- The plate joins a servo motor to the back of a robot's shoulder reducer and closes the reducer's grease room.
- Datum: the reducer's back face, on its axis, outward.
- Reducer: 372 mm across, spigot 300 x 4 mm, grease room 280 mm across. Twenty-four M12 screws on a 340 circle, evenly spaced from 0°, clamp plate and reducer to the turret.
- The reducer's hollow input stands out 37 mm.
- Motor: 220 mm square flange, pilot 200 x 4 mm, four M12 on a 235 circle at 45°. A 40 mm collar on its shaft stands 10 mm out of its face and must not touch the input.
- Seals: reducer and motor each have an O-ring in the face that meets the plate, round spigot and pilot.
- Loads: 90 N m peak motor torque; 30 kg of motor, overhung, axis level.
- Grease must be let in and out past the motor.
- 800 a year.

Input and collar take up 37 + 10 mm, so I set the motor's face at 50 mm, with 3 mm between them. The motor's torque puts only about 0.8 kN on its four screws together, so grey iron is strong enough. Sand casting gives the stepped shape without a core.

A 368 mm disc carries the clamping screws. It is cast 23 mm thick and cut to 21 under their heads. On it stands a 232 mm square pad for the motor, with 26 mm deep threads. The pad's corners are rounded to 26 mm: they end 153 mm from the axis, while the screw seats begin at 160.

One bore of 200 mm, right through, centres the motor, and a 4.5 mm recess behind takes the reducer's spigot. Both are bored to H7. Two grease ports lie on a 268 mm circle, outside the pad and still over the grease room.

Milling leaves the rims of the back face and of the pad sharp, and hands meet them, so both are broken by 0.5 mm.

CAD program (build123d, mm):

```python
"""Motor plate."""

import math
from functools import cache
from types import SimpleNamespace as Sizes
from build123d import *

X = Vector(1, 0, 0)
Z = Vector(0, 0, 1)
LEAD = 0.5  # lead-in chamfer of bored seats, and the break of milled rims that a hand meets
PILOT = 0.03
FACED = 2  # cast skin that is cut away under the heads of the main joints' screws
PITCH = {4: 0.7, 5: 0.8, 6: 1, 8: 1.25, 10: 1.5, 12: 1.75, 16: 2, 20: 2.5}
CLEAR = {4: 4.5, 5: 5.5, 6: 6.6, 8: 9, 10: 11, 12: 13.5, 16: 17.5, 20: 22}
SINK = {5: 10, 6: 11, 8: 15, 10: 18, 12: 20, 16: 26, 20: 34}


def at(x, y, z, up=Z):
    """A place whose own z points along up."""
    return Location(Plane((x, y, z), x_dir=Z if abs(up.X) > 0.5 else X, z_dir=up))


def lift(z):
    return Pos(0, 0, z)


def spaced(count, first=0.0):
    return [first + 360 * k / count for k in range(count)]


def ring(place, circle, angles):
    return [place * Rot(0, 0, a) * Pos(circle / 2, 0, 0) for a in angles]


def each(places):
    return [places] if isinstance(places, Location) else places


def turned_solid(points):
    """A solid about z through (radius, height) points."""
    return Solid.revolve(Face(Wire.make_polygon([(r, 0, z) for r, z in points])), 360, Axis.Z)


def boss(places, d, high, mode=Mode.ADD):
    add([p * Solid.make_cylinder(d / 2, high) for p in each(places)], mode=mode)


def drill(places, d, deep):
    boss([p * lift(-deep) for p in each(places)], d, deep, Mode.SUBTRACT)


def seat(places, d, deep):
    """A bored seat with its lead-in."""
    tool = turned_solid([(0, 0), (d / 2 + LEAD, 0), (d / 2, -LEAD), (d / 2, -deep), (0, -deep)])
    add([p * tool for p in each(places)], mode=Mode.SUBTRACT)


def tapped(places, d, deep, pitch=None, spare=3):
    """A blind thread, with the tap drill's hole some pitches deeper."""
    pitch = pitch or PITCH[d]
    core, floor = round(d - pitch + 0.01, 1) / 2, -deep - spare * pitch
    tool = turned_solid([(0, 0), (d / 2, 0), (d / 2, -deep), (core, -deep), (core, floor), (0, floor)])
    add([p * tool for p in each(places)], mode=Mode.SUBTRACT)


def spot_faces(places, d):
    """Flat seats for screw heads, cut into the cast skin above these places."""
    boss(places, d, 2 * FACED, Mode.SUBTRACT)


def outline(corners):
    """A face through (u, v, corner radius) points."""
    points, marks = [Vector(u, v) for u, v, _ in corners], []
    for k, (point, (_, _, r)) in enumerate(zip(points, corners)):
        back, on = (points[k - 1] - point).normalized(), (points[(k + 1) % len(points)] - point).normalized()
        half = math.acos(back.dot(on)) / 2
        leg = r / math.tan(half)
        marks.append([point + back * leg, point + (back + on).normalized() * (r / math.sin(half) - r), point + on * leg] if r else [point])
    edges = []
    for mark, following in zip(marks, marks[1:] + marks[:1]):
        edges += [Edge.make_three_point_arc(*mark)] if len(mark) == 3 else []
        edges.append(Edge.make_line(mark[-1], following[0]))
    return Face(Wire(edges))


def oblong(wide, high, r):
    return [(u * wide / 2, v * high / 2, r) for u, v in ((-1, -1), (1, -1), (1, 1), (-1, 1))]


def lofted(sections, ruled=True):
    """A solid through (place, corners) sections."""
    return Solid.make_loft([(place * outline(corners)).outer_wire() for place, corners in sections], ruled)


MAIN_POWER_PLUG = Sizes(thread=40, pitch=1.5, d=50, back=62, out=62, high=44)
MAIN_MOTOR = Sizes(flange=220, thick=22, across=212, long=185, cap_across=190, cap=65, pilot=200, cord=3, circle=235, screw=12, shaft=35, shaft_long=79, collar=10, bearing=(40, 80, 18),
                   plug=MAIN_POWER_PLUG, end_screw=12, end_deep=28)


def motor_screws(place, motor):
    return ring(place, motor.circle, spaced(4, 45))


def three_groups(*angles):
    return [first + a for first in spaced(3) for a in angles]


SHOULDER_REDUCER = Sizes(body=310, start=6, high=135, flange=372, flange_from=103, flange_to=135, bore=280, carrier=250, face=250, top=128, pilot=130, pilot_high=5, cord=3, spigot=300, hollow=56,
                         case_circle=340, case_angles=spaced(24), out_circle=200, out_angles=three_groups(-25.5, -8.5, 8.5, 25.5), ratio=200, face_seal=130, case_seal=300, kg=(20, 28, 0.75, 4.8, 1.9))
RECESS = 4.5  # takes the reducer's spigot


def case_holes(place, r):
    return ring(place, r.case_circle, r.case_angles)


MOTOR_PLATE = Sizes(d=368, thick=21, pad=232, high=50)
PLATE_PORTS = ring(lift(MOTOR_PLATE.thick + FACED), 268, (90, 270))  # grease in and out


@cache
def motor_plate_casting():
    m = MOTOR_PLATE
    with BuildPart() as part:
        add(turned_solid([(0, 0), (m.d / 2, 0), (m.d / 2 - 1, m.thick + FACED), (0, m.thick + FACED)]))
        add(lofted([(lift(m.thick + FACED), oblong(m.pad, m.pad, 26)), (lift(m.high), oblong(m.pad - 4, m.pad - 4, 24))]))
        add(turned_solid([(0, 0), (MAIN_MOTOR.pilot / 2 - 5, 0), (MAIN_MOTOR.pilot / 2 - 3, m.high), (0, m.high)]), mode=Mode.SUBTRACT)
    return part.part


m = MOTOR_PLATE
with BuildPart() as part:
    add(motor_plate_casting())
    chamfer([edge for k in (0, -1) for edge in part.faces().sort_by(Axis.Z)[k].outer_wire().edges()], LEAD)  # rims of the back face and of the pad
    seat(lift(m.high), MAIN_MOTOR.pilot + PILOT, m.high)
    seat(at(0, 0, 0, -Z), SHOULDER_REDUCER.spigot + PILOT, RECESS)
    drill(PLATE_PORTS, 10, m.thick + FACED)
    spot_faces(case_holes(lift(m.thick), SHOULDER_REDUCER), SINK[12])
    drill(case_holes(lift(m.thick), SHOULDER_REDUCER), CLEAR[12], m.thick)
    tapped(motor_screws(lift(m.high), MAIN_MOTOR), 12, 26)

result = part.part
```
